Two opposed racks on one pinion open and close a battery gripper. One pattern serves both, turned by 180°; 400 a year.

- Datum: pinion axis, jaws closed; x along the travel, y across, in mm.
- Stainless pinion: module 1, 18 teeth, 20°, face 7. The rack meets it at y 9 and moves 10 toward -x to open.
- The rack is carried on a miniature carriage centred at x -18, y 24, with four M3 threads, 10 apart along x and 15 across.
- Its jaw stands on the end at x -40. The jaw's pad presses the pack 29 in front of the carriage's face.
- The opposite jaw's inner face comes to x 40.
- Other parts begin at y 37.
- 30 N a jaw, 60 N peak, a few dozen cycles a day, little grease.

Brass runs well against a stainless pinion with little grease, and it cuts cleanly. The strength is ample: 60 N on one tooth gives 60 / (7 x 1 x 0.3) = 29 MPa.

The rack is also the jaw's slide plate, which saves a part. It is milled from flat bar, 79.5 x 28 x 7 mm, with four clearance holes for the carriage. The 7 mm thickness matches the pinion's face and leaves 2 mm on each side of the M3 threads in the end.

There are two such threads, and they hold the jaw. At 60 N the pad's lever gives 1.74 N m; over 3.5 mm to the rack's edge each screw is pulled with about 250 N.

Ten tooth gaps run from x -9.4 to 18.8. The pinion's axis works between 0 and 10, and its teeth dip into the rack up to 6 mm to either side of it, so about 4 mm is spare at each end. The far end stops at 39.5, leaving 0.5 mm to the opposite jaw. The teeth include 0.1 mm of backlash.

The part in CadQuery (millimetres):

```python
"""Gear rack. x along the travel, y across from the pinion's axis, z from the carriage's face; drawn with the jaw on the pack."""

import math
import cadquery as cq

CLEAR = {3: 3.4, 4: 4.5, 5: 5.5, 6: 6.6, 8: 9}  # clearance holes
PITCH = {3: 0.5, 4: 0.7, 5: 0.8, 6: 1, 8: 1.25, 12: 1.75}
RAILS = {  # miniature rails: width, height, hole pitch, counterbore; carriage top, gap, width, length, hole grid, hole depth
    9: (9, 6.5, 20, 3.5, 10, 2, 20, 29, (10, 15), 3),
    12: (12, 8, 25, 4.5, 13, 3, 27, 45.4, (20, 20), 3.5),
    15: (15, 10, 40, 4.5, 16, 4, 32, 58.8, (25, 25), 4)}
GRIPPER_HALF = 36
JAW_RAIL_AT = (-22, 24)
JAW_CARRIAGE_Y = -18
MODULE, PINION_TEETH, BACKLASH, RACK_THICK, RACK_END = 1, 18, 0.1, 7, 40
RACK_GAPS = range(-3, 7)
JAW_SCREWS = (20, 30)


def tan(degrees):
    return math.tan(math.radians(degrees))


def tapped(plane, points, thread, depth, drilled):
    """Blind threads, drawn at their major diameter, and the tap drill's hole beyond."""
    holes = plane.pushPoints(points)
    drill = round(thread - PITCH[thread], 1)
    return holes.circle(thread / 2).extrude(depth).union(holes.circle(drill / 2).extrude(drilled, combine=False))


PINION_R = MODULE * PINION_TEETH / 2

pitch, tip, root = math.pi * MODULE, PINION_R - MODULE, PINION_R + 1.25 * MODULE
half = lambda y: (pitch / 2 + BACKLASH) / 2 + (PINION_R - y) * tan(20)

rack = (
    cq.Workplane("XY", origin=(-RACK_END, tip, 0))
    .box(2 * RACK_END - 0.5, GRIPPER_HALF - tip, RACK_THICK, centered=False)
)

gap = (
    cq.Workplane("XY")
    .polyline([(-half(tip), tip), (half(tip), tip), (half(root), root), (-half(root), root)])
    .close()
    .extrude(RACK_THICK)
)
for k in RACK_GAPS:
    rack = rack.cut(gap.translate((k * pitch, 0, 0)))

carriage_holes = (
    cq.Workplane("XY", origin=(JAW_CARRIAGE_Y, JAW_RAIL_AT[1], 0))
    .rarray(*RAILS[9][8], 2, 2)
    .circle(CLEAR[3] / 2)
    .extrude(RACK_THICK)
)
rack = rack.cut(carriage_holes)

end = cq.Workplane("YZ", origin=(-RACK_END, 0, 0))
rack = rack.cut(tapped(end, [(v, RACK_THICK / 2) for v in JAW_SCREWS], 3, 10, 12))

result = rack
```
